We need the sheet for a stator core, 38 to a motor and 19 mm tall when stacked: 114,000 a year. All sizes are from the shaft axis.

Inside turns an eight-pole magnet rotor, 29.26 mm across, at up to 5,000 r/min. Outside, the stack is shrunk into an aluminium ring bored 52.50 mm, with a keyway 3 mm wide that reaches radius 26.8 at 0°. Twelve coils of 96 turns of 0.355 mm wire are needle-wound in place, one on each tooth, over 0.2 mm slot liners; one tooth stands at 0°. The winding formers have 1.5 mm pegs at radius 24.2, at +120° and -120°. The core must carry 0.32 N m continuously and 0.95 N m at peak, and mustn't turn in the ring.

At this number a stamped one-piece sheet is the obvious form. It is 0.5 mm M400-50A with bonding varnish, so the stack needs no rivets or welds.

The outside is 52.58 mm, 0.08 over the ring's bore. A tab 2.92 mm wide clocks it in the keyway and stops 0.1 mm short of the bottom. The bore is 30 mm, which leaves a gap of 0.37 mm to the rotor.

Slot mouths are 2 mm wide, for the winding needle. The teeth are 3.8 mm wide, a compromise between iron for the flux and room for copper. Each tooth's flux splits in two behind it, so the ring of iron needs at least 1.9 mm; it has 2.2 at its thinnest, behind the slots. The peg holes are 1.6 mm and lie behind teeth, clear of that thin part.

The model, in CadQuery:

```python
"""Stator lamination."""

from math import cos, radians, sin
import cadquery as cq

SHEET_T = 0.5
TEETH = 12
STATOR_D = 52.58
STATOR_BORE = 30
SLOT_MOUTH, TIP_R, SHOE_X, TOOTH_W, YOKE_X, PUNCH_R = 2, 15.5, 16, 3.8, 23.3, 0.3
TAB_KEY_W = 2.92
TAB_KEY_X = 26.7
PEG_HOLE = 1.6
PEG_R = 24.2
PEG_ANGLE = 120


def polar(radius, angle):
    return radius * cos(radians(angle)), radius * sin(radians(angle))


TOOTH_ANGLES = [k * 360 / TEETH for k in range(TEETH)]
SLOT_ANGLES = [angle + 180 / TEETH for angle in TOOTH_ANGLES]
PEGS = [polar(PEG_R, angle) for angle in (PEG_ANGLE, -PEG_ANGLE)]


def swung(corners, angle):
    """Corners turned about the axis."""
    c, s = cos(radians(angle)), sin(radians(angle))
    return [(x * c - y * s, x * s + y * c) for x, y in corners]


def slot_corners():
    """The slot whose middle lies on +x, from one lip of its mouth round to the other."""
    flank = [
        (STATOR_BORE / 2 - 1, -SLOT_MOUTH / 2),
        (TIP_R, -SLOT_MOUTH / 2),
        *swung([(SHOE_X, TOOTH_W / 2), (YOKE_X, TOOTH_W / 2)], -180 / TEETH),
    ]
    return [*flank, (YOKE_X / cos(radians(180 / TEETH)), 0), *[(x, -y) for x, y in flank[::-1]]]


# shoe and yoke corners take the punch radius, the middle of the yoke twice that
slot = (
    cq.Workplane("XY")
    .polyline(slot_corners())
    .close()
    .extrude(SHEET_T)
    .edges("|Z")
    .filter(lambda e: TIP_R + 0.1 < e.Center().x < YOKE_X)
    .fillet(PUNCH_R)
    .edges("|Z")
    .filter(lambda e: e.Center().x > YOKE_X)
    .fillet(2 * PUNCH_R)
)

tab_key = cq.Workplane("XY").box(TAB_KEY_X, TAB_KEY_W, SHEET_T, centered=(False, True, False))
bore = cq.Workplane("XY").circle(STATOR_BORE / 2).extrude(SHEET_T)
peg_holes = cq.Workplane("XY").pushPoints(PEGS).circle(PEG_HOLE / 2).extrude(SHEET_T)

result = (
    cq.Workplane("XY")
    .circle(STATOR_D / 2)
    .extrude(SHEET_T)
    .union(tab_key)
    .cut(bore)
    .cut(peg_holes)
)

for angle in SLOT_ANGLES:
    result = result.cut(slot.rotate((0, 0, 0), (0, 0, 1), angle))
```
